Three small servomotors in a robot's arm each drive a long shaft, and the motor must pull straight off it for service. Design the coupling between them; 1,800 are needed a year.
- Motor shaft: 15 mm diameter, 28 mm long from the flange, with a 5 mm key that ends 2 mm short of its end.
- Driven shaft: in line, starting 2 mm beyond the motor shaft. Its tail has a 17 mm long spline, module 0.8, 16 teeth, 14.4 mm outside, then a 10.5 mm neck. It must slide.
- Torque: 5.5 N m rated, 13.75 N m peak, reversing, at up to 4,500 rpm.
- Room: a 28 mm bore, from 5 mm off the motor's flange.
- Greased, dry surroundings.

A plain sleeve does both jobs: fixed on the motor, sliding on the spline. It is turned from 42CrMo4, 26 mm in diameter, which leaves 1 mm all round in the 28 mm bore, and 42 mm long.

The motor end is a ground seat, 23 mm deep and 0.015 mm under size. It is shrunk onto the keyed shaft, so reversals find no play there. The other 19 mm take the gap and the full 17 mm of spline.

At peak, 13,750 / 6.4 = 2,150 N spreads over 14 flanks of about 1.45 × 17 mm, as the keyway takes two of the sleeve's 16 teeth: 6.2 MPa, low enough for a greased sliding fit.

The spline's outer diameter in the sleeve is 14.8 mm, just under the seat, so its broach runs straight through. The keyway is broached through as well and leaves 2.9 mm of wall at its corners. A 1 mm chamfer leads the spline in.

CAD program (FreeCAD, mm):

```python
"""Coupling sleeve. It is shrunk onto the motor's keyed shaft as far as its splines.
z = 0 is its motor end, 5 mm off the motor's flange; the driven shaft enters from the top."""

import math
import FreeCAD as App
import Part
from FreeCAD import Vector


def polar(r, angle):
    return Vector(r * math.cos(math.radians(angle)), r * math.sin(math.radians(angle)), 0)


KEYS = {12: (4, 4, 2.5), 15: (5, 5, 3), 30: (6, 4, 2.5), 32: (10, 8, 5), 40: (6, 4, 2.5), 88: (10, 6, 3.5)}  # by shaft: width, height, depth; DIN 6885, in smaller, flat sizes on 30, 40 and 88
LEAD_IN = 0.5
SLEEVE_GRIP = 0.015
SHAFT_D = 15
SLEEVE = (26, 42)  # diameter, length
SLEEVE_SEAT = 23
SPLINE = (0.8, 16)  # module, teeth
SPLINE_BORE = 11.5


def spin(profile):
    """Revolves a closed profile of (radius, height) about the z axis."""
    points = [Vector(r, 0, z) for r, z in profile]
    return Part.Face(Part.makePolygon(points + points[:1])).revolve(Vector(0, 0, 0), Vector(0, 0, 1), 360)


def keyway_top(shaft):
    _, height, depth = KEYS[shaft]
    return shaft / 2 + height - depth + 0.3


def keyway(shaft, length):
    width = KEYS[shaft][0]
    return Part.makeBox(keyway_top(shaft), width, length, Vector(0, -width / 2, 0))


def half_tooth(module, teeth, r, backlash):
    """Half the angle that a 20 degree involute tooth fills at radius r, in radians."""
    pitch, pressure = module * teeth / 2, math.radians(20)
    roll = math.acos(min(pitch * math.cos(pressure) / r, 1))
    return (math.pi * module - backlash) / (4 * pitch) + math.tan(pressure) - pressure - math.tan(roll) + roll


def spur_outline(module, teeth, backlash=0, tip_room=0):
    pitch, step = module * teeth / 2, 360 / teeth
    root, tip = pitch - 1.25 * module, pitch + module + tip_room
    flank = [(r, math.degrees(half_tooth(module, teeth, r, backlash))) for r in (pitch - 0.9 * module, pitch, tip)]
    foot = (root, flank[0][1] + math.degrees(0.15 * module / root))
    edges = []
    for k in range(teeth):
        a, b = [[polar(r, k * step + side * half) for r, half in (foot, *flank)] for side in (-1, 1)]
        edges += [Part.makeLine(a[0], a[1]), Part.Arc(*a[1:]).toShape(), Part.makeLine(a[3], b[3]),
                  Part.Arc(*b[:0:-1]).toShape(),
                  Part.makeLine(b[1], b[0]), Part.makeLine(b[0], polar(root, (k + 1) * step - foot[1]))]
    return Part.Face(Part.Wire(edges))


outer, length = SLEEVE[0] / 2, SLEEVE[1]
seat = (SHAFT_D - SLEEVE_GRIP) / 2
spline_bore = SPLINE_BORE / 2

sleeve = spin([
    (seat + LEAD_IN, 0),
    (outer - LEAD_IN, 0),
    (outer, LEAD_IN),
    (outer, length - LEAD_IN),
    (outer - LEAD_IN, length),
    (spline_bore + 1, length),
    (spline_bore, length - 1),
    (spline_bore, SLEEVE_SEAT),
    (seat, SLEEVE_SEAT),
    (seat, LEAD_IN),
])
sleeve = sleeve.cut(spur_outline(*SPLINE, tip_room=0.2).extrude(Vector(0, 0, length)))
sleeve = sleeve.cut(keyway(SHAFT_D, length))

result = sleeve.removeSplitter()
Part.show(result)
```
